We need the front bumper of a fork-mounted glass lifter. It closes the gap between the two fork pockets, takes knocks when the truck noses up to a wall, and carries two lashing eyes.

Measure X forward from the pockets' rear ends and Z up from their underside. The pockets' inner side walls are 480 mm apart, stand from Z 0 to 80 and run forward to X 1,099. The hood's nose comes to X 1,094 at Z 90 and leans back above that. Nothing may stand ahead of X 1,115 except the eyes.

The eyes are 10 mm plates, 60 mm high, centred 205 mm either side of the middle at Z 57. Each can pull forward with 1.6 kN when the machine is lashed on a lorry. It lives outdoors. 40 a year.

The eyes need a flat front, and the pockets offer flat side walls, so one plate folded into a shallow U serves both. It is 8 mm mild steel S235, laser-cut, folded twice and welded in, then painted.

The U is 480 mm over its legs, to lie between the pockets. The legs are 64 mm deep, which puts long straight seams on the pocket walls. At 90 mm high, and set from Z 12 to 102, it covers the hood's lower edge at Z 90. With its front at X 1,104 the inside stands at 1,096, 2 mm clear of the nose.

The inside bend radius is 10 mm. The front therefore stays flat to 222 mm from the middle, and the eyes, which end at 210, sit wholly on it. An eye pulls 31 mm from the leg's mid-plane: 1,600 x 31 = 50 N m on 960 mm³, or 52 MPa.

CAD program (FreeCAD, mm):

```python
"""Bumper. Here X runs up from its lower edge, and Z runs back from its front; Y is 0 in the middle."""

import FreeCAD as App
import Part
from FreeCAD import Vector

POCKET_W = 160
FORK_CENTRES = 640
INSIDE = (FORK_CENTRES - POCKET_W) / 2  # from the middle to a pocket
BUMPER_X, BUMPER_Z, BUMPER_T, BUMPER_R = (1040, 1104), (12, 102), 8, 10


def rounded(box, radius):
    """The box with its two edges along X at the front rounded."""
    front = box.BoundBox.ZMin
    edges = [e for e in box.Edges if e.BoundBox.YLength < 0.01 and e.BoundBox.ZMax < front + 0.01]
    return box.makeFillet(radius, edges)


BUMPER_LEG, BUMPER_H = BUMPER_X[1] - BUMPER_X[0], BUMPER_Z[1] - BUMPER_Z[0]

outside = Part.makeBox(BUMPER_H, 2 * INSIDE, BUMPER_LEG, Vector(0, -INSIDE, 0))
inside = Part.makeBox(BUMPER_H, 2 * (INSIDE - BUMPER_T), BUMPER_LEG, Vector(0, BUMPER_T - INSIDE, BUMPER_T))
bumper = rounded(outside, BUMPER_R + BUMPER_T).cut(rounded(inside, BUMPER_R))

result = bumper
Part.show(result)
```
